- Closes the back of a robot joint's motor. Zero is the rear face of the rear motor bearing; plus is toward the motor.
- Bearing: 27 × 4 mm. A clamp ring behind it, with three M2.5 screws at 16.8 mm radius, makes it take thrust both ways.
- Motor housing: 79 mm outside, 70.05 mm bore, rear face at +2. Four M2.5 threads in that face, at 37.25 mm radius, hold the plate; one lies 22.5° from the motor leads, toward the pin.
- Brake: a 4 mm pin, 20 mm below the axis, slides forward into a wheel whose near face is at +10. Side load 37 N. Its solenoid sits behind, on two M2.5 screws 20.4 mm apart.
- A shaft circlip sweeps 14.5 mm radius, from +6 to +7.2. The brake's friction ring and lining turn at 15 mm radius, from +8.4 to +10.
- Motor leads pass at 30 mm radius, 90° from the pin.
- Circuit board behind, on four posts at 27.5 mm radius.
- A block that brings 3 W of heat: two M3 screws 22 mm apart, 27.5 mm above the axis.
- 3,000 a year.

Bearing seat and housing spigot must share one axis, so the plate is turned from 6061 bar in two chuckings. Aluminium also carries the board's heat out to the housing.

A 70 mm spigot centres it, and a 2 mm rim lies on the housing. The plate is 5 mm thick inside, enough for M2.5 threads. The bearing seat is 3.84 ± 0.02 mm deep, because a standard bearing may be 0.12 mm narrower than its 4 mm. In a 3.96 mm seat such a bearing would lie 0.08 mm below the face, and the motor shaft could shift by that much. In this one every bearing stands 0.02 to 0.18 mm proud, and the clamp ring grips it. The shaft sits 0.16 mm farther back for it; the brake wheel still clears the pin's bush by 0.34 mm.

The pin needs guidance close to the wheel. A boss rises to 9 mm there and takes a hardened bush in a reamed 7 mm hole. The boss is turned as a full rib, then milled away except at the pin. It starts at 15.5 mm radius, 1 mm clear of the circlip and 0.5 mm clear of the friction ring.

An 8 mm notch, open at the rim, lets the motor leads through with the motor already wired.

CAD program (CadQuery, mm):

```python
"""Large rear plate."""

import math
import cadquery as cq

LEAD_IN = 0.5
CLEAR = {2.5: 2.9, 3: 3.4}
BEARING_R, BEARING_WIDTH, BEARING_OUTER_R = 13.5, 4, 12.5  # 6704
SOLENOID_AT, SOLENOID_ANGLE, SOLENOID_PITCH = 20, -90, 20.4
BRAKE_BUSH_R = 3.5  # DIN 179 A, 4 x 7 x 8
BOSS_INNER_R, BOSS_R, BOSS_TOP, BOSS_CUTTER, BOSS_HALF_ANGLE = 15.5, 24.7, 9, 10, 33  # on the rear plate, round that bush
PLATE_T, PLATE_RIM = 5, 2
RETAINER_SCREW_R = 16.8
RETAINER_ANGLES = [SOLENOID_ANGLE + a for a in (60, 180, 300)]
LEAD_NOTCH = 8  # where the motor's leads pass the rear plate
STANDOFF_R, STANDOFF_ANGLES = 27.5, (45, 135, 225, 315)
HEAT_BLOCK_Y, HEAT_BLOCK_PITCH = 27.5, 22  # carries a large drive's heat from its MOSFETs to the rear plate

body_r, stator_r, lead_r = 39.5, 35, 30


def polar(r, angle):
    return (r * math.cos(math.radians(angle)), r * math.sin(math.radians(angle)))


def spaced(count, first=0):
    return [first + 360 * k / count for k in range(count)]


def axial(r, angles):
    """Places on a circle."""
    return [polar(r, a) for a in angles]


lip = BEARING_WIDTH - 0.16  # within 0.02: even a bearing 0.12 under its width stands proud, for its retainer to clamp
outside = [
    (body_r - 0.3, 0), (body_r, 0.3), (body_r, PLATE_RIM), (stator_r, PLATE_RIM),
    (stator_r, PLATE_T - LEAD_IN), (stator_r - 0.3, PLATE_T), (BOSS_R, PLATE_T), (BOSS_R, BOSS_TOP),
]
inside = [
    (BEARING_R + 0.3, 0), (BEARING_R, 0.3), (BEARING_R, lip), (BEARING_OUTER_R, lip),
    (BEARING_OUTER_R, PLATE_T), (BOSS_INNER_R, PLATE_T), (BOSS_INNER_R, BOSS_TOP),
]
plate = cq.Workplane("XZ").polyline(outside + inside[::-1]).close().revolve(360, (0, 0, 0), (0, 1, 0))

# of the turned rib, only the brake's boss stays
cutter_r = BOSS_CUTTER / 2
r0, r1 = SOLENOID_AT - cutter_r, SOLENOID_AT + cutter_r
start, end = SOLENOID_ANGLE + BOSS_HALF_ANGLE, SOLENOID_ANGLE - BOSS_HALF_ANGLE
start_x, start_y = polar(SOLENOID_AT, start)
end_x, end_y = polar(SOLENOID_AT, end)
start_dx, start_dy = polar(cutter_r, start - 90)
end_dx, end_dy = polar(cutter_r, end + 90)
rib = (
    cq.Workplane("XY", origin=(0, 0, PLATE_T))
    .moveTo(*polar(r1, start))
    .threePointArc(polar(r1, SOLENOID_ANGLE + 180), polar(r1, end))
    .threePointArc((end_x + end_dx, end_y + end_dy), polar(r0, end))
    .threePointArc(polar(r0, SOLENOID_ANGLE + 180), polar(r0, start))
    .threePointArc((start_x + start_dx, start_y + start_dy), polar(r1, start))
    .close()
    .extrude(BOSS_TOP)
)
plate = plate.cut(rib)

notch = (
    cq.Workplane("XY")
    .center(-(lead_r + 1 + LEAD_NOTCH), 0)
    .slot2D(3 * LEAD_NOTCH, LEAD_NOTCH)
    .extrude(PLATE_T)
)
plate = plate.cut(notch)

plate_screws = axial((body_r + stator_r) / 2, spaced(4, 22.5))
solenoid_ears = [(side * SOLENOID_PITCH / 2, -SOLENOID_AT) for side in (1, -1)]
tapped = axial(RETAINER_SCREW_R, RETAINER_ANGLES) + solenoid_ears + axial(STANDOFF_R, STANDOFF_ANGLES)
heat_block_screws = [(side * HEAT_BLOCK_PITCH / 2, HEAT_BLOCK_Y) for side in (1, -1)]

plate = (
    plate.copyWorkplane(cq.Workplane("XY"))
    .pushPoints(plate_screws).circle(CLEAR[2.5] / 2).cutBlind(BOSS_TOP)
    .pushPoints(tapped).circle(2.5 / 2).cutBlind(BOSS_TOP)
    .pushPoints([polar(SOLENOID_AT, SOLENOID_ANGLE)]).circle(BRAKE_BUSH_R).cutBlind(BOSS_TOP)
    .pushPoints(heat_block_screws).circle(CLEAR[3] / 2).cutBlind(BOSS_TOP)
)

result = plate
```
